Each pole of our three-pole breaker has its own closed housing in two halves. This is the left half, the same for every pole: 180,000 a year.

The datum is the rotor's axis at the seam, x upwards, y forwards. The case leaves 88.4 × 52.1 mm. Steel plates touch the centre housing 14.25 mm from the seam.

Inside turn a rotor, 36 mm across and 15.7 wide, with 7.8 mm hubs, and a 6 mm thick bridge. Two 5 mm rods at radius 14.2 pass through and swing 36°, where the housing stops them. Outside, cranks reaching 18.3 mm from the axis run 10.9 mm from the seam. From them, links run forwards and down, 12.6 mm from the seam. The latch's spring, 3.7 mm inside, stands on the centre housing's front at x −41 and needs a pip; the case leaves room for it at every pole. Beside the left pole, the wall round the case's wire notch comes within 11.7 mm of the seam (x −11.1 to −3.4, y up to −16.1).

Each end, turned 180° from the other, holds an arc chute (x 22.2 to 40.2, y −4.4 to 22.4, 22 wide) and an 18 × 4 mm conductor looped round (24, −14.5). Its contact takes 19 N.

Arcs reach 18 kA at 600 V. Gas may leave only at the ends.

Arcs burn inside this shell, so I compression mould it in BMC, a glass-filled thermoset that insulates and does not melt. It is too brittle for snaps, so four 3 mm rivets close the housing.

A plain butt joint would let gas blow straight out at the seam. Rims 1.6 mm thick and the rivet bosses therefore reach 6 mm into the other half. A 1.6 mm wall round each conductor loop also crosses the seam, by 4.2 mm, and screens the loop from the bridge.

The rods need curved slots, which are leaks too. They are 5.6 mm wide and reach 14.2 + 2.8 = 17 mm from the axis, so the rotor's 18 mm radius always covers them. Their ends stop the rods.

The chute chambers are 11.1 mm deep, which leaves 3.15 mm of side wall. A recess outside takes the cranks and leaves 2.6 mm beside the rotor. A 4 mm wide pad under each fixed contact sets its level. Vents at both ends let the gas out.

The part in CadQuery (millimetres):

```python
"""Left shell."""

from math import acos, atan2, cos, degrees, radians, sin, tan
import cadquery as cq

WIDTH = 105
PITCH = 35
WALL = 2
DRAFT = 0.5
FIT = 0.1
HALF = WIDTH / 2
NOTCH_X, NOTCH_Y, NOTCH_Z, NOTCH_WALL = 48.1, (84.3, 89.2), 11, 1.4  # wire notches in the sides
ROTOR = cq.Vector(94, 28.5)
CASSETTE, SHELL, ROTOR_ROOM, SWEEP_HALF, CRANK_FLOOR, CHUTE_HALF = (88, 52), 14.25, 8.1, 4.4, 10.7, 11.1
CHAMBER, PLENUM, LAP, LAP_T = (22, 40.3, -4.5, 22.5), 1.8, 6, 1.6
CASSETTE_TOP = ROTOR.y + CASSETTE[1] / 2
END_RIVET, FRAME_RIVETS, SHELL_GRIP = (39.9, -21.9), ((12, 22), (8, -22)), 24
ROTOR_R = 18
ROTOR_GAP = 0.35
HUB_D = 8
ROD_D = 5
ROD_R = 14.2
ROD_ANGLE = 133
BAR_W = 18
BAR_T = 4
BAR_BEND = 4
BAR_PLAY = 0.35
LOOP, RETURN_LEG, BACK_LEG, JOG, JOG_ANGLE = cq.Vector(24, -14.5), 10, 5.5, 9.5, 60
CONTACT = cq.Vector(27.5, -4.5)
TIP_T = 2
FIXED_TIP = 8
LINK_PIVOT = cq.Vector(69, 74.5)
UPPER_LINK, LINK_ANGLE, CRANK_R, CRANK_ANGLE = 15.8, -57, 10, 64  # links and crank that set the rotor's swing
TOGGLE_SWING = 36
LINK_X = 12.6
LATCH_SEAT = cq.Vector(53, CASSETTE_TOP)


def polar(r, angle):
    return cq.Vector(r * cos(radians(angle)), r * sin(radians(angle)))


def bearing(v):
    return degrees(atan2(v.y, v.x))


KNEE = LINK_PIVOT + polar(UPPER_LINK, LINK_ANGLE)
CRANK_PIN = ROTOR + polar(CRANK_R, CRANK_ANGLE)
FOLDED = LINK_PIVOT + polar(UPPER_LINK, LINK_ANGLE - TOGGLE_SWING) - ROTOR
ROTOR_SWING = bearing(FOLDED) - CRANK_ANGLE - degrees(
    acos((FOLDED.Length**2 + CRANK_R**2 - (KNEE - CRANK_PIN).Length ** 2) / (2 * FOLDED.Length * CRANK_R)))
JOG_LEG = (JOG - (2 * BAR_BEND + BAR_T) * (1 - cos(radians(JOG_ANGLE)))) / sin(radians(JOG_ANGLE))


def lean(height):
    """How far a drafted wall leans over a height."""
    return height * tan(radians(DRAFT))


def drafted(sketch, start, end):
    """A moulded boss or pocket, which narrows towards its end."""
    solid = sketch.extrude(abs(end - start), taper=DRAFT)
    if end < start:
        solid = solid.mirror("XY")
    return solid.translate((0, 0, start))


def rect(x0, x1, y0, y1):
    return cq.Workplane("XY").center((x0 + x1) / 2, (y0 + y1) / 2).rect(abs(x1 - x0), abs(y1 - y0))


def rounded(width, height, r):
    return cq.Workplane("XY").placeSketch(cq.Sketch().rect(width, height).vertices().fillet(r))


def discs(d, *centres):
    return cq.Workplane("XY").pushPoints(centres).circle(d / 2)


def outline(*points):
    return cq.Workplane("XY").polyline(points).close()


def twice(solid):
    """Repeats the line end's half at the load end."""
    return solid.union(solid.rotate((0, 0, 0), (0, 0, 1), 180))


def conductor_groove(depth):
    """The blow-off loop and the step to the terminal."""
    r = BAR_BEND + BAR_T / 2
    half = BAR_T / 2 + BAR_PLAY
    tip = half - lean(depth)
    start = LOOP.x + RETURN_LEG / 2
    bend = (r * sin(radians(JOG_ANGLE)), r * (1 - cos(radians(JOG_ANGLE))))
    path = (
        cq.Workplane("XY")
        .moveTo(start, LOOP.y + r)
        .lineTo(LOOP.x, LOOP.y + r)
        .threePointArc((LOOP.x - r, LOOP.y), (LOOP.x, LOOP.y - r))
        .line(BACK_LEG, 0)
        .tangentArcPoint(bend)
        .line(JOG_LEG * cos(radians(JOG_ANGLE)), JOG_LEG * sin(radians(JOG_ANGLE)))
        .tangentArcPoint(bend)
        .hLineTo(CASSETTE[0])
    )
    groove = (
        cq.Workplane("YZ", origin=(start, LOOP.y + r, 0))
        .polyline([(-half, 0), (half, 0), (tip, depth), (-tip, depth)])
        .close()
        .sweep(path)
    )
    leg = rect(LOOP.x, LOOP.x + RETURN_LEG + BAR_PLAY, LOOP.y + r - half, LOOP.y + r + half)
    return groove.union(drafted(leg, 0, depth))


def rod_way(play, past, start, end):
    """Curved slot for one of the rotor's rods."""
    swing = ROTOR_SWING + past
    half = ROD_D / 2 + play
    tip = half - lean(end - start)
    plane = cq.Workplane("XZ", origin=(ROD_R, 0, 0))
    way = (
        plane.polyline([(-half, start), (half, start), (tip, end), (-tip, end)])
        .close()
        .revolve(swing, (-ROD_R, 0), (-ROD_R, 1))
    )
    for side, angle in ((-1, 0), (1, swing)):  # round ends
        way = way.union(
            cq.Workplane("XZ", origin=(ROD_R, 0, 0))
            .polyline([(0, start), (side * half, start), (side * tip, end), (0, end)])
            .close()
            .revolve(180, (0, 0), (0, 1))
            .rotate((0, 0, 0), (0, 0, 1), angle)
        )
    return way.rotate((0, 0, 0), (0, 0, 1), ROD_ANGLE)


def make_lap():
    """Rims and rivet bosses of the left shell, which reach across the seam into the right one."""
    edge, boss = CASSETTE[1] / 2, 3
    x, y = END_RIVET[0] - boss, END_RIVET[1] + boss
    rim = drafted(rect(-HALF, HALF, edge - LAP_T, HALF), 0, -LAP)
    corner = drafted(rounded(HALF - x, y + HALF, boss), 0, -LAP).translate(((x + HALF) / 2, (y - HALF) / 2, 0))
    arms = (
        cq.Workplane("XY")
        .pushPoints([(rx, 1.5 * ry) for rx, ry in FRAME_RIVETS])
        .slot2D(abs(FRAME_RIVETS[0][1]) + 2 * boss, 2 * boss, 90)
    )
    return (
        twice(rim.union(corner))
        .union(drafted(arms, 0, -LAP))
        .intersect(drafted(rounded(*CASSETTE, 1.5), 0, -LAP))
    )


# Half of a pole's cassette
floor, back, loop = CONTACT.y - TIP_T - FIT, CHAMBER[1] - 1.4, 2 * (BAR_BEND + BAR_T)
shell = drafted(rounded(*CASSETTE, 1.5), 0, SHELL)

# way of the bridge
sweep_near = outline((0, 0), (16.2, -9.8), (23.8, -3.4), (20, 15.4), (7, 19.4), (0, 20))
sweep_far = outline((12, floor), (back, floor), (back, 21), (23, 21), (4, 13.8))
shell = shell.cut(twice(drafted(sweep_near, 0, SWEEP_HALF).union(drafted(sweep_far, 0, SWEEP_HALF))))

plenum = rect(CHAMBER[1] - 1, CHAMBER[1] + PLENUM, CHAMBER[2] + 3, CHAMBER[3])  # gathers the gas behind the baffle
vent = rect(CHAMBER[1] - 1, CASSETTE[0], CHAMBER[3] - 7, CHAMBER[3])  # vent
shell = shell.cut(twice(drafted(plenum, 0, ROTOR_ROOM).union(drafted(vent, 0, ROTOR_ROOM))))
shell = shell.cut(drafted(discs(2 * (ROTOR_R + ROTOR_GAP), (0, 0)), 0, ROTOR_ROOM))

shell = shell.cut(twice(drafted(rect(*CHAMBER), 0, CHUTE_HALF)))

depth = BAR_W / 2 + BAR_PLAY
grow = lean(depth)
pad = rect(  # pad that sets the fixed tip's level
    CONTACT.x - 2 - grow, CONTACT.x + 2 + grow, LOOP.y - grow, LOOP.y + BAR_BEND - FIT + grow)
shell = shell.cut(twice(conductor_groove(depth).cut(drafted(pad, depth, 0))))

# The wall between each loop and the bridge reaches across the seam too
foot = 0.2 - SWEEP_HALF
centre = (LOOP.x, LOOP.y)
wall = (
    drafted(rect(12.5, CONTACT.x - FIXED_TIP / 2 - 0.6, -20, CONTACT.y), depth, foot)
    .intersect(drafted(discs(loop + 3.7, centre), depth, foot))
    .cut(drafted(discs(loop + 0.5 + 2 * lean(depth - foot), centre), foot, depth))
)
shell = shell.union(twice(wall))

shell = shell.cut(twice(rod_way(0.3, -1, ROTOR_ROOM, SHELL)))  # their ends stop the rotors
shell = shell.cut(cq.Workplane("XY").circle(HUB_D / 2).extrude(SHELL))
shell = shell.cut(drafted(discs(2 * (ROTOR_R + 0.8), (0, 0)), SHELL, CRANK_FLOOR))

# way of the lower link
shell = shell.cut(drafted(outline((0, 0), (6, 16), (-1, 30), (-32, 30), (-14, 9)), SHELL, LINK_X - 0.2))

# clears the wire notch
notch = rect(
    NOTCH_Y[0] - WALL - ROTOR.x, NOTCH_Y[1] + WALL - ROTOR.x, -ROTOR.y, NOTCH_Z + 2 * WALL - ROTOR.y)
shell = shell.cut(drafted(notch, SHELL, NOTCH_X - NOTCH_WALL - PITCH - 0.3))

shell = shell.union(make_lap())

# pip in the latch's spring
seat = LATCH_SEAT - ROTOR
shell = shell.union(rect(seat.x - 1.2, seat.x + 1.2, seat.y - 0.5, seat.y + 2).extrude(1.1, both=True))

rivets = [*FRAME_RIVETS, END_RIVET, (-END_RIVET[0], -END_RIVET[1])]
shell = shell.cut(drafted(discs(3.4, *rivets), -LAP, SHELL))
shell = shell.cut(drafted(discs(5.4, *rivets), SHELL, SHELL_GRIP / 2))

result = shell.mirror("XY")
```
